Design the soft nose of a 157 kg patrol robot that may touch people at up to 0.3 m/s.

Datum: the middle of the front face of its steel mounting bar, 200 mm above ground.

- Bar: 420 × 112 mm. Two M8 screws with 14 mm heads, 170 mm to each side, must be reached with the nose fitted.
- The bar sits behind an opening of 424 × 116 mm in the hood. The hood's trim is 34 mm ahead of the bar at the middle. It falls back by 20 mm at 220 mm to each side; seen from the side, it is an arc of 605 mm radius about a point 571 mm behind the datum and 12 mm below it.
- A contact strip, 360 × 14 × 4 mm, lies foremost, 34 mm below the datum; its lead runs straight back through an 11 mm hole in the bar.
- The strip trips in 3 mm; the robot then needs 31 mm to stop. Nothing hard may be reached.
- A brow lies 90 mm above the datum, lamps 302 mm to each side.
- Rain. 100 a year.

Stopping takes 3 + 31 = 34 mm, so the nose must yield that far. A solid body of self-skinning foam, 99 mm deep from bar to face, is pressed in by about a third. The strip's front stands 66 mm before the trim, so 32 mm remain. Above the hood's opening the trim lies right behind the foam. Foam can't be pressed flat: to yield 34 mm within half its depth, it must be 68 mm deep there too. A face 74 mm before the bar that leans back to the brow would leave only 20 down to 8 mm there at the middle, and a touch there alone wouldn't trip the strip. So the face stands nearly upright, 68 to 70 mm before the trim up to its rounded top edge, and carries two more strips, 21 and 64 mm above the datum. The bare bands between the strips are at most 41 mm high. The moulded skin keeps rain out without a cover.

This makes the robot 25 mm longer and asks three things of its other designers:

- Wiring: the three strips are joined in series, with one end resistor and one lead.
- Drop sensors in the brow's ends: at 22° down they would look into the nose's top edge. Set to 15°, their axes pass about 12 mm over it and meet the ground 1.15 m ahead of them instead of 0.75 m. Whether wet, dark ground still answers at that angle must be tried.
- Ultrasonic probes in the brow: they must ignore echoes from within 100 mm, as the nose's edge lies 80 mm from them.

The nose itself:

- The nose is about 440 mm wide and gently curved, so a touch off the middle also meets foam. Its ends are rounded by 30 mm over their whole height. The rounding's corner lies on the curved face: set ahead of it, it would only clip the ends and leave a nearly square edge.
- A neck, 416 × 108 mm at the bar, passes the hood's opening. Its top and ends widen by 2° toward the front, so they leave the mould's rear half; its underside rises by 2.1° toward the front and leaves the front half.
- The rim's back follows the hood's trim, about 1 mm clear of it.
- Grooves about 3 mm deep bed the strips. The lowest stands half a millimetre before the others, so an upright leg touches it first.
- An upright groove, 5 mm wide, takes the leads that join the strips, so only the lowest strip's lead passes the bar.
- Two tapered ways, 16 to 19 mm wide, let a driver reach the screws; a third takes the lead.

The two-part mould opens straight to front and rear.

The part in CadQuery (millimetres):

```python
"""Bumper. The front is -x and z is up; the origin is on the ground under the axle's middle, so the brief's datum lies at (-571, 0, 200)."""

import math
import cadquery as cq

SIDES = (-1, 1)  # left, right
DOWN = (0, 0, -1)
FRONT = (-1, 0, 0)
REAR = (1, 0, 0)
RIGHT = (0, 1, 0)
CAST_BOND = 0.2
ARCH_Z = 188
ARCH_R = 602
SHOULDER = [(471, 375), (548, 305), (562, 255), (580, 232)]  # radius, half width
CROWN = [(596, 135), (ARCH_R, 45)]
SHOULDER_ROUND, CROWN_ROUND = 25, 280
FASCIA_TOP = 290
FASCIA_T = 3
BUMPER_SIDE = [(-669, 281), (-670, 228), (-670, 150)]  # x, z along its face, which stands at least 68 before the hood's trim
BUMPER_Y, BUMPER_SWEEP = 222, 2500
BAR_X, BAR_Z, BAR_L, BAR_H, BAR_T = -565, 200, 420, 112, 6  # BAR_X is the bar's rear face; the bar lies behind the hood, so that the foam is 99 deep where the nose reaches farthest
STAY_Y = 170
TAPE_SWITCH, SWITCH_X, SWITCH_Z, SWITCH_HOLE = (4, 360, 14), -667, 166, 11  # it lies in the foam's nose and stands 1 proud of it: size, back face, height, hole for its lead
SWITCHES = [(SWITCH_X, SWITCH_Z), (-666.5, 221), (-666.5, 264)]  # back face and height of each strip; the top one lies before the hood's trim
LINK_GROOVE = 5  # width, and depth behind the lowest strip, of the groove for the leads that join the strips


def polar(r, angle):
    return r * math.cos(math.radians(angle)), r * math.sin(math.radians(angle))


def outline(points):
    """A closed wire through (u, v) or (u, v, corner radius)."""
    face = cq.Face.makeFromWires(cq.Wire.makePolygon([cq.Vector(*p[:2]) for p in points], close=True))
    for u, v, radius in (p for p in points if len(p) == 3):
        corner = min(face.Vertices(), key=lambda vertex: (vertex.Center() - cq.Vector(u, v)).Length)
        face = face.fillet2D(radius, [corner])
    return face.outerWire()


def arch(inset):
    """The round drum that the hood is cut from, inset under its skin; a negative inset lies outside the skin."""
    right = [(-20, SHOULDER[0][1]), SHOULDER[0], *[(*p, SHOULDER_ROUND) for p in SHOULDER[1:]], *[(*p, CROWN_ROUND) for p in CROWN]]
    skin = outline([(r, -y, *corner) for r, y, *corner in right] + right[::-1])
    half = (
        cq.Sketch()
        .face(skin.offset2D(-inset, "intersection")[0])
        .push([(ARCH_R, 0)])
        .rect(2 * ARCH_R, 2 * ARCH_R, mode="i")
        .reset()
    )
    return cq.Workplane(cq.Plane((0, 0, ARCH_Z), DOWN, REAR)).placeSketch(half).revolve(360, (0, 0, 0), (0, 1, 0))


def switch_band(x, z, thick, play):
    """A tape switch's room along the bumper's nose, from its back face at x."""
    radius, (_, length, width) = BUMPER_SWEEP - x, TAPE_SWITCH
    return (
        cq.Workplane("XY", origin=(BUMPER_SWEEP, 0, z))
        .circle(radius + thick)
        .circle(radius)
        .extrude(width / 2 + play, both=True)
        .intersect(cq.Workplane("XY", origin=(0, 0, z)).box(BUMPER_SWEEP, length + 2 * play, 2 * width))
    )


def bumper_form():
    (_, top), _, (_, bottom) = BUMPER_SIDE
    face = [(x - BUMPER_SWEEP, z) for x, z in BUMPER_SIDE]
    side = (
        cq.Workplane("XY")
        .moveTo(*face[0])
        .threePointArc(face[1], face[2])
        .lineTo(-560 - BUMPER_SWEEP, bottom - 4)
        .lineTo(-560 - BUMPER_SWEEP, top + 3)
        .close()
        .val()
    )
    section = cq.Face.makeFromWires(side)
    section = section.fillet2D(8, sorted(section.Vertices(), key=lambda vertex: vertex.X)[:2])
    plane = cq.Plane((BUMPER_SWEEP, 0, 0), (*polar(1, -8), 0), (*polar(1, -98), 0))
    wire = section.outerWire().moved(plane.location)
    axis = cq.Vector(BUMPER_SWEEP, 0, 0), cq.Vector(BUMPER_SWEEP, 0, 1)
    form = cq.Workplane(obj=cq.Solid.makeLoft([wire.rotate(*axis, angle) for angle in range(0, 17, 2)]))

    ends = [(-570, BUMPER_Y), (-663, BUMPER_Y - 6, 30)]  # the rounded corner lies on the curved face
    plan = outline(ends + [(-678, 0)] + [(p[0], -p[1], *p[2:]) for p in ends[::-1]])  # its middle stays ahead of the face
    form = form.intersect(cq.Workplane("XY").placeSketch(cq.Sketch().face(plan)).extrude(FASCIA_TOP))

    for s in SIDES:
        form = form.cut(cq.Solid.makeCone(8, 10, 120, cq.Vector(BAR_X, s * STAY_Y, BAR_Z), cq.Vector(*FRONT)))  # way to the screws
    for x, z in SWITCHES:
        form = form.cut(switch_band(x, z, 2 * TAPE_SWITCH[0], CAST_BOND))
    groove = cq.Workplane("XY", origin=(SWITCH_X + LINK_GROOVE - 20, 0, SWITCH_Z)).box(
        20, LINK_GROOVE, SWITCHES[-1][1] - SWITCH_Z, centered=(False, True, False)
    )
    lead = cq.Solid.makeCone(
        SWITCH_HOLE / 2 - 0.5, SWITCH_HOLE / 2 + 1, 120, cq.Vector(BAR_X, 0, SWITCH_Z), cq.Vector(*FRONT)
    )
    return form.cut(groove).cut(lead)


def bumper_back():
    """What is cut away behind the foam's rim: the room of the hood and its trim (FASCIA). A neck of foam is left, which reaches through the hood to the bar."""
    neck = (
        cq.Workplane(cq.Plane((BAR_X - BAR_T, 0, BAR_Z), RIGHT, FRONT))
        .placeSketch(cq.Sketch().rect(BAR_L - 4, BAR_H - 4).vertices().fillet(6).reset())
        .extrude(45, taper=-2)
    )
    return arch(-FASCIA_T - 1).cut(neck)


result = bumper_form().cut(bumper_back())
```
